In the pivot of a swing-arm lamp, a spring stack squeezes this part against a fixed thrust ring to make drag. It must turn with the shaft and also limit the swing.

Datum: shaft axis, and the thrust ring's lower face.
- Shaft: 11.8 mm across with two flats 8.2 mm apart, ending 4.3 mm below the datum face; below that an 8 mm stud. In the middle of the swing the flats lie parallel to the pin.
- Thrust ring above: 12 mm bore, 18 mm outside.
- Below, a disc spring's outer edge, 16 mm across, presses with 600 N. It must bear on this part and never on the shaft's end.
- A fixed pin, 4 mm thick, points radially at the axis. It ends 8.5 mm from the axis and is centred 2.4 mm below the datum face.
- Swing: 75° each way from the middle, then a firm stop.
- Torque at the stop: 4.5 N m (10 N at 450 mm).
- All this turns in a 24 mm bore.
- The arm is earthed through this part, so its faces must conduct.
- 4,000 a year.

The shaft's flats end 4.3 mm below the thrust ring, so the part must be thicker than that or the spring would press on the shaft. S355 plate of 4.76 mm leaves about 0.46 mm to spare and also covers the pin's full width.

The outline is a 16 mm hub, which carries the spring's edge all round, with a lug out to 23 mm on one side. That clears the bore by 0.5 mm and overlaps the pin by 3 mm. The lug's flanks are offset from the axis by the pin's radius, so each lies flat along the pin at 75° instead of meeting it at a corner. At the stop the pin sees about 4.5 N m / 10 mm = 450 N.

The hole has 0.2 mm of play on the flats so that the washer slides on after plating; this adds a degree or so to the swing. Everything is in one plane, so it is laser-cut, tumbled and zinc-plated, and the zinc keeps the earth path conductive.

CAD program (FreeCAD, mm):

```python
"""Lug washer. The lug's two flanks lie along the stop pin at the ends of the swing.

The underside, which the spring presses on, is z = 0; the thrust ring's lower face is at z = LUG_T.
"""

import FreeCAD as App
import Part
from FreeCAD import Vector
from math import radians, sin, tan

PIN_D = 4
SWING = 75
KEY_D = 11.8
KEY_FLATS = 8.2
LUG_HUB, LUG_D, LUG_T, KEY_PLAY = 16, 23, 4.76, 0.2


def double_d(d, flats):
    """A round hole with two flats."""
    flat_sides = Part.makeBox(d + 1, flats, LUG_T, Vector(-(d + 1) / 2, -flats / 2, 0))
    return Part.makeCylinder(d / 2, LUG_T).common(flat_sides)


apex, far = -PIN_D / 2 / sin(radians(SWING)), LUG_D / tan(radians(SWING))
outline = Part.makePolygon([
    Vector(apex, 0, 0),
    Vector(apex + far, -LUG_D, 0),
    Vector(LUG_D, 0, 0),
    Vector(apex + far, LUG_D, 0),
    Vector(apex, 0, 0),
])
swing_gap = Part.Face(outline).extrude(Vector(0, 0, LUG_T))
hub = Part.makeCylinder(LUG_HUB / 2, LUG_T)

washer = Part.makeCylinder(LUG_D / 2, LUG_T).cut(swing_gap).fuse(hub).removeSplitter()
corners = [
    e for e in washer.Edges
    if e.BoundBox.ZLength > LUG_T / 2 and abs(e.CenterOfMass.y) > 1
]
washer = washer.makeFillet(0.4, corners)
washer = washer.cut(double_d(KEY_D + KEY_PLAY, KEY_FLATS + KEY_PLAY)).removeSplitter()

result = washer
Part.show(result)
```
